- Closes the top of a toy quadcopter with four arms, holds its motors down and carries the propeller guards. Heights are above the floor, distances run from the body centre along an arm.
- Lower shell: seam at height 61, a 79 mm disc with arms 14 to 25 wide. Its screws come up at 33, 59.5, 96 and 128.2. The first two come through tubes that end at height 66, each with a socket 3.4 across and 1 deep for the upper shell's boss; the third comes through a boss that ends at 63.
- Motors: 8.5 mm cans at 108.75, tops at height 76.8; they need air from the rotor at 120.
- Drive carrier: a shaft tube 8.7 across at 120, up to height 75.8; a sleeve 10.6 across round the motor, of which a stave 3 wide on the rotor's side runs on up to 75.6, with a rib from it to the tube; three feet, tops at 58.9, to be held down at 128.2 on the centre line and at 115.7, 7 to each side.
- Guard: seated at 67.3 above those feet, on one 1.4 mm screw and two 2.1 mm pegs, 3.5 long.
- Battery door, midway between two arms: an 11 mm wide barb hooks 0.8 up behind an edge at height 60, 28.9 behind the centre.
- Board and wires reach height 72 in the middle.
- 100,000 a year; tooling must stay cheap.

The shell is moulded in ABS, 0.92 mm thick, and everything on it draws straight up or down, so no slide is needed.

A dome rising to height 81.3 clears board and wires. Over each motor stands a tower that is cut open toward the rotor, so that the wash reaches the can. A stud in its roof ends 0.1 mm above the motor and keeps it from working upward.

Three bosses in each pod do two jobs: their lower ends hold the carrier's feet, and their upper ends take the guard's screw and pegs. Small level seats support the guard where the rounded pod falls away.

For the door there is a cross rib with two gussets. Their lower edges slope at 18° and lead the barb under the rib. Fillets of 2 mm ease the corners where the arms meet the disc. Each arm has eight vent slits of 1 x 2.9 mm.

The model, in CadQuery:

```python
"""Upper shell."""

import math
import cadquery as cq

REACH = 120  # body centre to rotor axis
STATIONS = {"front right": (-45, 1, 92), "front left": (45, -1, 185), "rear left": (135, 1, 270), "rear right": (225, -1, 33)}  # arm, hand (1: anticlockwise), blades
ARMS = [arm for arm, _, _ in STATIONS.values()]
SEAM = 61
WALL = 0.92
DRAFT = 1.5
PLAY = 0.1
LEAD_IN = 0.3  # chamfer on pegs, spigots and the mouths of their holes
PILOT_D = 1.1
BOSS_D = 3.2
WELL_D = 3.1
DISC_R, DISC_SHOULDER = 39.5, (34.5, 68)
DOME_R, DOME_FOOT, DOME_TOP = 26, 70, 81.3
BLEND = 2
ARM_ROWS = [(16, 14.5, 11.7, 0.56, 12), (38, 12.3, 11.2, 0.56, 12), (55, 10.1, 10.6, 0.56, 12), (72, 8.4, 9.8, 0.58, 11), (88, 7.3, 8.8, 0.6, 9.5), (97, 7, 8.2, 0.62, 8.5),
            (104, 7.7, 7.7, 0.67, 8), (110, 9.7, 7.3, 0.75, 7.5), (116, 11.8, 7, 0.82, 7.2), (REACH, 12.3, 6.9, 0.84, 7.2)]
DECK = 57
POD_TOP = 67.3
VENT_FIRST, VENT_PITCH, VENT_COUNT, VENT_SIZE, VENT_SIDE, VENT_CLOSING = 46, 3.45, 4, (1, 2.9), 7.9, 0.4
BROW_TOP = 62.7
SPINE_R, SPINE_START, SPINE_END = 4, (86, 69.4), (107, 70.3)  # the ridge that runs into the tower; place along the arm and height of its crown
SHELL_SCREWS = (33, 59.5)
SHELL_JOINT = 66
SHELL_SPIGOT = 1
NECK_JOINT = 63
RIB_T = 0.9
MODULE = 0.3
PINION_TEETH = 11
GEAR_TEETH = 64
CENTRES = MODULE * (PINION_TEETH + GEAR_TEETH) / 2
MOTOR_X = REACH - CENTRES
MOTOR_L = 20
MOTOR_Z = 56.8
TUBE_D = 8.7
SLEEVE_D = 10.6
FOOT_T = 1
HOLD_DOWN_D = 2.4
TOWER_R, TOWER_TOP, TOWER_X, TOWER_FACE = 5.7, 78.3, MOTOR_X - 0.3, MOTOR_X + 2.5
FLOOR = DECK + WALL
EAR_D = 4.5
EARS = [(-4.3, 7), (-4.3, -7)]
GUARD_SCREW_X = 8.2
PEG_D, PEG_L = 2.2, 3.5
POD_HOLES, POD_SEATS = (PILOT_D - 0.05, PEG_D, PEG_D), (WELL_D + 2, EAR_D, EAR_D)
BAY_REAR = -37.5
BAY_HALF = 16.5
BAY_Z = 42.4
DOOR_TOP = 59.7
TONGUE_W = 11
BARB_X = -28.3
BARB_BACK = 55
CATCH_Z, CATCH_DEPTH, CATCH_RAMP = DOOR_TOP + 0.3, 0.8, 18
COVER_ROWS = [(75, 7.2, -4.4, 0.7), (85.5, 6.5, -4, 0.7), (96, 5.9, -3.6, 0.7)]
COVER_SCREWS = (COVER_ROWS[0][0], COVER_ROWS[-1][0])


def tan(degrees):
    return math.tan(math.radians(degrees))


def block(x0, x1, y0, y1, z0, z1):
    """A box between two values of each coordinate."""
    return cq.Solid.makeBox(x1 - x0, y1 - y0, z1 - z0, cq.Vector(x0, y0, z0))


def post(x, y, root, tip, d, draft):
    """A boss or core pin along z: d across at its tip, wider toward its root by the draft."""
    length = abs(tip - root)
    wide = d / 2 + length * tan(draft)
    low, high = (wide, d / 2) if root < tip else (d / 2, wide)
    return cq.Solid.makeCone(low, high, length, cq.Vector(x, y, min(root, tip)))


def peg(x, y, root, tip, d, draft):
    """A post with a lead-in at its tip."""
    neck = tip - math.copysign(LEAD_IN, tip - root)
    return post(x, y, root, neck, d, draft).fuse(post(x, y, neck, tip, d - 2 * LEAD_IN, 45))


def lead_in(x, y, face, way, d):
    """The chamfer at the mouth of a hole that runs up (way 1) or down (-1) from a face."""
    return post(x, y, face, face + way * LEAD_IN, d, 45)


def pad(x0, x1, y0, y1, root, tip, draft=1.0):
    """A rib or window along z: of these sizes at its tip, wider toward its root by the draft."""
    grow = 2 * abs(tip - root) * tan(draft)
    return (
        cq.Workplane("XY", origin=((x0 + x1) / 2, (y0 + y1) / 2, tip))
        .rect(abs(x1 - x0), abs(y1 - y0))
        .workplane(offset=root - tip)
        .rect(abs(x1 - x0) + grow, abs(y1 - y0) + grow)
        .loft(ruled=True)
    )


def on_arms(*shapes):
    turns = [cq.Location((0, 0, 0), (0, 0, 1), arm) for arm in ARMS]
    return cq.Workplane("XY").newObject([shape.moved(turn) for turn in turns for shape in shapes])


def row_at(rows, x):
    """The row at x, on curves that pass through the given rows and never overshoot them."""
    rates = [[(v - u) / (b[0] - a[0]) for u, v in zip(a, b)] for a, b in zip(rows, rows[1:])]
    slopes = [rates[0], *([2 * p * q / (p + q) if p * q > 0 else 0 for p, q in zip(a, b)] for a, b in zip(rates, rates[1:])), rates[-1]]
    k = min(max(sum(r[0] <= x for r in rows), 1), len(rows) - 1) - 1
    h = rows[k + 1][0] - rows[k][0]
    t = (x - rows[k][0]) / h
    return [(1 + 2 * t) * (1 - t) ** 2 * a + t * (1 - t) ** 2 * h * p + t * t * (3 - 2 * t) * b + t * t * (t - 1) * h * q
            for a, b, p, q in zip(rows[k], rows[k + 1], slopes[k], slopes[k + 1])]


def even(rows, count, last):
    first = rows[0][0]
    return [row_at(rows, first + (last - first) * k / (count - 1)) for k in range(count)]


def line(start, end):
    return cq.Edge.makeLine(cq.Vector(*start), cq.Vector(*end))


def flank(x, half, high, full, z, side):
    """One side of a section, from its rim at height z to its crown; full is 0.55 for an ellipse and 1 for nearly square."""
    lean = full * high * tan(2 * DRAFT)
    points = [(x, side * half, z), (x, side * (half - lean), z + full * high), (x, side * full * half, z + high), (x, 0, z + high)]
    return cq.Edge.makeBezier([cq.Vector(*p) for p in points])


def hull(rows, z, inset):
    """A half body along x through rows (x, half width, height, fullness), flat at z and turned round at its far end."""
    slopes = [0, *((b[1] - a[1]) / (b[0] - a[0]) for a, b in zip(rows, rows[2:])), 0]
    rows = [(x, w - inset * math.hypot(1, s), h - inset, f) for (x, w, h, f), s in zip(rows, slopes)]
    middle = cq.Solid.makeLoft([
        cq.Wire.assembleEdges([flank(*r, z, 1), flank(*r, z, -1), line((r[0], -r[1], z), (r[0], r[1], z))])
        for r in rows
    ])
    x, w, h, f = rows[-1]
    half = cq.Face.makeFromWires(
        cq.Wire.assembleEdges([flank(x, w, h, f, z, -1), line((x, 0, z + h), (x, 0, z)), line((x, 0, z), (x, -w, z))])
    )
    nose = cq.Solid.revolve(half, 180, cq.Vector(x, 0, 0), cq.Vector(x, 0, 1))
    return cq.Workplane(obj=middle).union(cq.Workplane(obj=nose))


def arm_rows():
    """The arm's rows at even steps; they level out into the round of the pod."""
    return even([*ARM_ROWS, (REACH + 1, *ARM_ROWS[-1][1:])], 27, REACH)


def tower(inset):
    """The hood over a motor."""
    hood = post(TOWER_X, 0, SEAM + 2.5, TOWER_TOP - inset, 2 * (TOWER_R - inset), 2.5)
    return cq.Workplane(obj=hood).edges(">Z").fillet(1.2 - inset)


def spine(inset):
    """The ridge that grows out of the arm's crown and gives the motor's leads room at the foot of the tower."""
    start, end = (cq.Vector(x, 0, crown - SPINE_R) for x, crown in (SPINE_START, SPINE_END))
    along = end - start
    return cq.Workplane(cq.Plane(start, cq.Vector(0, 1, 0), along)).circle(SPINE_R - inset).extrude(along.Length)


def upper_skin(inset=0.0):
    """The body above the seam; with an inset, the room that far inside it."""
    arm = hull([r[:4] for r in arm_rows()], SEAM, inset).union(tower(inset))
    if not inset:
        tower_foot = cq.selectors.BoxSelector((TOWER_X - 7, -10, POD_TOP - 3), (TOWER_X + 7, 10, POD_TOP + 3))
        arm = arm.edges(tower_foot).fillet(1)
    # the guard's seat and the open face of the tower
    seat = (
        cq.Workplane("XZ")
        .polyline([(TOWER_FACE + inset * tan(3), POD_TOP - inset), (REACH + 20, POD_TOP - inset), (REACH + 20, POD_TOP + 14), (TOWER_FACE - 14 * tan(3), POD_TOP + 14)])
        .close()
        .extrude(20, both=True)
    )
    arm = arm.union(spine(inset)).cut(seat)

    rim, top = DISC_R - inset, DOME_TOP - inset
    foot = (DOME_R - 0.45 * inset, DOME_FOOT - 1.1 * inset)
    shoulder = (DISC_SHOULDER[0] - 0.25 * inset, DISC_SHOULDER[1] - inset)
    reach = (3.4 - 0.5 * inset) / math.dist(shoulder, foot)
    handle = (shoulder[0] - (foot[0] - shoulder[0]) * reach, shoulder[1] - (foot[1] - shoulder[1]) * reach)
    # The dome is level at its top
    turn = math.atan2(top - foot[1], foot[0])
    radius = foot[0] / math.sin(2 * turn)
    skin = (
        cq.Workplane("XZ")
        .moveTo(0, SEAM)
        .lineTo(rim, SEAM)
        .bezier([(rim - 0.2, SEAM + 4.2 - 0.6 * inset), handle, shoulder], includeCurrent=True)
        .lineTo(*foot)
        .threePointArc((radius * math.sin(turn), top - radius * (1 - math.cos(turn))), (0, top))
        .close()
        .revolve(360, (0, 0, 0), (0, 1, 0))
        .union(on_arms(arm.val()))
    )
    if not inset:
        def is_root(edge):
            p = edge.positionAt(0.5)
            return edge.geomType() == "BSPLINE" and math.hypot(p.x, p.y) < DISC_R and abs(p.y) > 1 and p.z > SEAM + 0.1

        edges = skin.edges().vals()
        roots = [e for e in edges if is_root(e)]
        dome_foot = [e for e in edges if e.geomType() == "CIRCLE" and abs(e.radius() - DOME_R) < 0.01]
        skin = skin.newObject(roots + dome_foot).fillet(BLEND)
    return skin


def pod_points():
    """Where the guard's screw and its two pegs stand, seen from the rotor."""
    return [(GUARD_SCREW_X, 0), *EARS]


def drive_opening():
    """What the carrier's tube and the motor need of the pod's top."""
    plane = cq.Workplane("XY", origin=(0, 0, POD_TOP - 2 * WALL))
    tube = plane.moveTo(REACH, 0).circle(TUBE_D / 2 + 0.35).extrude(2 * WALL)
    sleeve = plane.moveTo(MOTOR_X, 0).circle(SLEEVE_D / 2 + 0.3).extrude(2 * WALL)
    between = plane.moveTo((REACH + MOTOR_X) / 2, 0).rect(CENTRES, 5).extrude(2 * WALL)
    outside = plane.moveTo(TOWER_FACE - 0.3 + 30 / 2, 0).rect(30, 20).extrude(2 * WALL)
    return tube.union(sleeve).union(between).intersect(outside)


def pod_holes(mouth):
    """The holes for the guard's screw and pegs, from one end of their bosses to their middle."""
    holes = [post(REACH + x, y, mouth, POD_TOP - PEG_L - 0.5, d, 0.6) for (x, y), d in zip(pod_points(), POD_HOLES)]
    return holes + [lead_in(REACH + x, y, POD_TOP, -1, PEG_D) for x, y in EARS if mouth == POD_TOP]


def door_catch():
    """The rib that the door's barb catches behind. Two gussets brace it, and their lower edges are ramps that lead the barb under it."""
    front, rear = BARB_X - CATCH_DEPTH / tan(BARB_BACK) - 0.02, -DISC_R + WALL / 2
    catch = pad(front - RIB_T, front, -TONGUE_W / 2, TONGUE_W / 2, DOME_FOOT, CATCH_Z, 0.6)
    for y in (TONGUE_W / 3, -TONGUE_W / 3):
        catch = catch.union(pad(rear, front - RIB_T / 2, y - RIB_T / 2, y + RIB_T / 2, DOME_FOOT, CATCH_Z, 0.5))
    ramp = (
        cq.Workplane("XZ")
        .polyline([(front - RIB_T / 2, CATCH_Z), (rear - 1, CATCH_Z + (front - RIB_T / 2 - rear + 1) * tan(CATCH_RAMP)), (rear - 1, CATCH_Z)])
        .close()
        .extrude(TONGUE_W, both=True)
    )
    return catch.cut(ramp)


def make_upper_shell():
    # Bosses for the screws from below, and those that take the guard and hold the carrier down
    tips = [(x, SHELL_JOINT - SHELL_SPIGOT) for x in SHELL_SCREWS] + [(COVER_SCREWS[1], NECK_JOINT)]
    places = [(x, 0, tip, BOSS_D) for x, tip in tips] + [(REACH + x, y, FLOOR + FOOT_T, d + 1.9) for (x, y), d in zip(pod_points(), POD_HOLES)]

    def bosses(root):
        return on_arms(*[(peg if x in SHELL_SCREWS else post)(x, y, root, tip, d, 0.6) for x, y, tip, d in places if tip < root])

    pilots = [post(x, 0, tip, SEAM + row_at(ARM_ROWS, x)[2] - 1.1, PILOT_D - 0.05, 0.6) for x, tip in tips] + pod_holes(FLOOR) + pod_holes(POD_TOP)
    # A stud in each tower's roof keeps the motor in its seat
    studs = on_arms(post(MOTOR_X, 0, TOWER_TOP, MOTOR_Z + MOTOR_L + PLAY, HOLD_DOWN_D, 3))
    # Level seats carry the whole of the guard's screw boss and ears where the pod falls away
    seats = [post(REACH + x, y, POD_TOP - 2.5, POD_TOP, d, 3) for (x, y), d in zip(pod_points(), POD_SEATS)]
    slits = [(VENT_FIRST + k * VENT_PITCH, side * (VENT_SIDE - k * VENT_CLOSING)) for k in range(VENT_COUNT) for side in (1, -1)]
    vents = [block(x - VENT_SIZE[0] / 2, x + VENT_SIZE[0] / 2, y - VENT_SIZE[1] / 2, y + VENT_SIZE[1] / 2, SEAM + 1, DOME_TOP) for x, y in slits]
    # the brow over the door
    brow_half = BAY_HALF - (BROW_TOP - SEAM) / tan(75)
    brow = (
        cq.Workplane("YZ", origin=(BAY_REAR, 0, 0))
        .polyline([(-BAY_HALF, SEAM), (BAY_HALF, SEAM), (brow_half, BROW_TOP), (-brow_half, BROW_TOP)])
        .close()
        .extrude(3.2)
    )
    catch = door_catch()
    room = upper_skin(WALL).cut(bosses(DOME_TOP)).cut(studs).cut(catch)
    catch_end = catch.intersect(cq.Workplane(obj=block(BAY_REAR, 0, -BAY_HALF, BAY_HALF, BAY_Z, SEAM)))
    return (
        upper_skin()
        .union(on_arms(*seats))
        .union(brow)
        .cut(room)
        .union(bosses(SEAM))
        .union(catch_end)
        .cut(on_arms(drive_opening().val(), *pilots, *vents))
    )


result = make_upper_shell()
```
